Crumbs from a desk collect in this removable bottom of a small vacuum. Datum: its seam with the body, z = 0, on the central axis.

- Desk at z = −13.8. Bought brush tufts, 2.5 mm across and 8 mm long, are stapled in and carry a 10 N push.
- Crumbs up to 4 mm enter at the centre; hold at least 12 ml.
- Body above: 80 mm outside, bore radius 38.7. At ±Y it has arched openings 10 mm wide and 11.2 mm high. Behind them are catch ledges at y = ±37.85, z = 14.8, facing up, in pockets 5 mm wide and 0.7 mm deep.
- Filter unit: a plug of radius 37.35 with flats at y = ±32.85 reaches down to z = 0; its flange closes at z = 2. A 20 mm deflector lies on the axis at z = 1.8.
- Stops at y = ±35.45 limit inward travel of a latch.
- Released by two fingers, with no loose parts.
- 30,000 a year.

A dish with its own spring latches suits injection-moulded ABS; two side slides form the latches.

The floor is 1.6 mm thick and rides 4.4 mm above the desk. A 15 mm inlet continues as a chimney 5 mm high, and about 17 ml of crumbs lie round it below its rim. The deflector stays 4.6 mm above, so what passes under the tray passes there too.

28 tufts stand in eight rows. Their holes go 2.9 mm deep from shallow channels, more than the floor's thickness, so a rib inside covers each row.

A 2 mm lip enters the body with 0.15 mm play and meets the filter's flange. Straight walls keep dust out of the latches.

Each 9.7 mm wide tab is 1.3 mm thick and carries a hook that catches 0.6 mm. Bent 3.5°, the hook moves 0.9 mm. Pressed 8 mm up, that takes about 8 N and strains the root about 1 %.

The part in FreeCAD (millimetres):

```python
"""Tray. The dust tray; z = 0 is its seam."""

from math import cos, radians, sin, tan
import FreeCAD as App
import Part
from FreeCAD import Vector

BODY_R = 40
TRAY_H = 9.4
WALL, THIN = 1.6, 1.2  # shells; inner walls
DRAFT = 0.6
PLAY = 0.15  # a side, between mouldings
LEAD_IN, FUNNEL = 0.3, 0.5  # chamfers; the larger on the hooks' tips, which go in blind
SLACK = 0.2
RING_BORE = 38.7
TAB_W, TAB_H, TAB_FOOT, TAB_BACK = 9.7, 11.1, 1, 38.7
MARK_W, MARK_H, MARK_Z, MARK_DEEP = 2.6, 1.6, 1.3, 0.15
TONGUE_W = 4
TONGUE_Y = 36.5
TONGUE_H = 16.9
LEDGE_Y, LEDGE_Z, CATCH = 37.85, 14.8, 0.6
TRAY_R, TRAY_CORNER, TRAY_DRAFT = 39.85, 6.2, 3
MOUTH_R, MOUTH_FLAT, LIP_H = 37.5, 33, 2
INLET_D, CHIMNEY_H = 15, 5
TUFT_D = 2.5
TUFT_DEEP = 2.9
TUFT_R = 34.5
TUFT_PITCH = 4.5
ROWS = [(45 * k, 4 if k % 2 else 3) for k in range(8)]  # bearing and tufts
CHANNEL_W, CHANNEL_DEEP = 6, 0.6
ORIGIN, Z = Vector(0, 0, 0), Vector(0, 0, 1)
XY = App.Placement()
XZ = App.Placement(ORIGIN, App.Rotation(Vector(1, 0, 0), 90))
YZ = App.Placement(ORIGIN, App.Rotation(Vector(1, 1, 1), 120))


def polar(r, angle):
    return r * cos(radians(angle)), r * sin(radians(angle))


def lean(height, angle=DRAFT):
    return height * tan(radians(angle))


def profile(points, plane=XZ):
    """A closed outline; a third number rounds that corner."""
    spots = [Vector(p[0], p[1], 0) for p in points]
    corners = []
    for i, p in enumerate(points):
        spot = spots[i]
        if len(p) == 3:
            back = (spots[i - 1] - spot).normalize()
            ahead = (spots[(i + 1) % len(spots)] - spot).normalize()
            half = back.getAngle(ahead) / 2
            reach = p[2] / tan(half)
            middle = (back + ahead).normalize() * (p[2] / sin(half) - p[2])
            corners.append([spot + back * reach, spot + middle, spot + ahead * reach])
        else:
            corners.append([spot])
    edges = []
    for i, corner in enumerate(corners):
        edges.append(Part.LineSegment(corners[i - 1][-1], corner[0]).toShape())
        if len(corner) == 3:
            edges.append(Part.Arc(*corner).toShape())
    face = Part.Face(Part.Wire(edges))
    face.Placement = plane
    return face


def turned(points):
    """An outline of radii and heights, revolved about Z."""
    return profile(points).revolve(ORIGIN, Z, 360)


def across(points, half):
    """An outline in the YZ plane, extruded by half each way."""
    return profile(points, YZ).translated(Vector(-half, 0, 0)).extrude(Vector(2 * half, 0, 0))


def oblong(x0, x1, y0, y1, z=0):
    return Part.makePolygon([Vector(x0, y0, z), Vector(x1, y0, z), Vector(x1, y1, z), Vector(x0, y1, z), Vector(x0, y0, z)])


def mouth(steps):
    """The tray's mouth as a solid, round with a flat behind each tab, grown by out at each (out, z)."""
    disc = turned([(0, steps[0][1])] + [(MOUTH_R + out, z) for out, z in steps] + [(0, steps[-1][1])])
    side = [(MOUTH_FLAT + out, z) for out, z in steps]
    return disc.common(across(side + [(-y, z) for y, z in side[::-1]], 1.5 * BODY_R))


def arch():
    """The outline of a release tab."""
    half = TAB_W / 2
    crown = half - lean(TAB_H - TAB_W / 2, 1)
    side = [(half + TAB_FOOT, 0), (half, TAB_FOOT), (crown, TAB_H - crown)]
    points = [Vector(-x, 0, z) for x, z in side[::-1]] + [Vector(x, 0, z) for x, z in side]
    top = Part.Arc(points[-1], Vector(0, 0, TAB_H), points[0]).toShape()
    return Part.Face(Part.Wire(Part.makePolygon(points).Edges + [top]))


def tab():
    """A release tab toward +Y with its hook; z = 0 is its root."""
    face, under = TONGUE_Y + THIN, LEDGE_Z + SLACK
    back = profile([(0, TAB_BACK), (TAB_W, TAB_BACK + lean(TAB_W)), (TAB_W, BODY_R + 1), (-TAB_W, BODY_R + 1), (-TAB_W, TAB_BACK + lean(TAB_W))], XY)
    latch = Part.makeCylinder(BODY_R, TAB_H + 1).common(back.extrude(Vector(0, 0, TAB_H + 1)))
    latch = latch.common(arch().extrude(Vector(0, BODY_R + 1, 0)))
    mark = [(0, MARK_Z), (MARK_W / 2, MARK_Z + MARK_H), (-MARK_W / 2, MARK_Z + MARK_H)]
    latch = latch.cut(profile(mark).translated(Vector(0, BODY_R - MARK_DEEP, 0)).extrude(Vector(0, 1, 0)))
    barb, shoulder = LEDGE_Y + CATCH, TAB_H - 1
    hook = [(TAB_BACK + 0.3, shoulder - 3.7), (TAB_BACK + 0.3, shoulder), (face, shoulder), (face, under), (barb, under), (barb, under + 0.5),
            (barb - lean(TONGUE_H - under - 0.5, 30), TONGUE_H), (TONGUE_Y + FUNNEL, TONGUE_H), (TONGUE_Y, TONGUE_H - FUNNEL), (TONGUE_Y, shoulder - 1.2)]
    return latch.fuse(across(hook, TONGUE_W / 2)).removeSplitter()


def tuft_places():
    return [polar(TUFT_R - k * TUFT_PITCH, angle) for angle, count in ROWS for k in range(count)]


def bowl(into):
    """The tray's hollow, grown into its wall, which trims what stands inside."""
    floor = WALL - TRAY_H - into
    return turned([(0, 0), (0, floor), (MOUTH_R + into, floor, TRAY_CORNER - 1), (MOUTH_R + into + 0.3, 0)])


def slot(first, width, z):
    """An outline along +X, round about its inner end and running out past the wall."""
    half, far = width / 2, BODY_R + 5
    end = Part.Arc(Vector(first, half, z), Vector(first - half, 0, z), Vector(first, -half, z)).toShape()
    sides = Part.makePolygon([Vector(first, -half, z), Vector(far, -half, z), Vector(far, half, z), Vector(first, half, z)])
    return Part.Wire([end] + sides.Edges)


floor, inlet = WALL - TRAY_H, INLET_D / 2
tray = turned([(inlet + lean(WALL + CHIMNEY_H, 2), -TRAY_H, 1.5), (TRAY_R - lean(TRAY_H, TRAY_DRAFT), -TRAY_H, TRAY_CORNER), (TRAY_R, 0), (MOUTH_R, 0),
               (MOUTH_R - lean(-floor, 2), floor, TRAY_CORNER - WALL), (inlet + WALL, floor, 0.8),
               (inlet + THIN, floor + CHIMNEY_H), (inlet, floor + CHIMNEY_H)])

# Lip, with a straight wall that shuts each latch off from the dust
out = RING_BORE - PLAY - MOUTH_R
lip = mouth([(out, 0), (out - lean(LIP_H - LEAD_IN, 2), LIP_H - LEAD_IN), (out - lean(LIP_H, 2) - LEAD_IN, LIP_H)])
lip = lip.cut(mouth([(0, 0), (0, LIP_H - 0.2), (0.2, LIP_H)]))
flat = MOUTH_FLAT + out
wall = across([(MOUTH_FLAT, 0), (flat, 0), (flat + lean(TRAY_H), -TRAY_H), (MOUTH_FLAT - lean(TRAY_H), -TRAY_H)], BODY_R / 2)
grow = lean(TRAY_H)
root = Part.makeLoft([oblong(-TONGUE_W / 2, TONGUE_W / 2, TONGUE_Y, BODY_R),
                      oblong(-TONGUE_W / 2 - grow, TONGUE_W / 2 + grow, TONGUE_Y - grow, BODY_R + grow, -TRAY_H)], True, True)
room = bowl(0.5)
added = [lip]
for piece in (wall.common(room), root.common(room), tab()):
    added += [piece, piece.rotated(ORIGIN, Z, 180)]

# Each row of tufts: a rib inside, a shallow channel below, blind holes
top = CHANNEL_DEEP + TUFT_DEEP + 1.1 - TRAY_H
room = bowl(0.6)
removed = []
for angle, count in ROWS:
    first = TUFT_R - (count - 1) * TUFT_PITCH
    foot = floor - 0.3
    rib = Part.makeLoft([slot(first, TUFT_D + 2, top), slot(first, TUFT_D + 2 + 2 * lean(top - foot, 2), foot)], True, True)
    added.append(rib.rotated(ORIGIN, Z, angle).common(room))
    channel = Part.makeLoft([slot(first, CHANNEL_W - 0.6, CHANNEL_DEEP - TRAY_H),
                             slot(first, CHANNEL_W - 0.6 + 2 * lean(CHANNEL_DEEP, 40), -TRAY_H)], True, True)
    removed.append(channel.rotated(ORIGIN, Z, angle))
for x, y in tuft_places():
    removed.append(Part.makeCylinder(TUFT_D / 2, CHANNEL_DEEP + TUFT_DEEP, Vector(x, y, -TRAY_H)))

tray = tray.multiFuse(added).removeSplitter()
for piece in removed:
    tray = tray.cut(piece)

result = tray.removeSplitter()
Part.show(result)
```
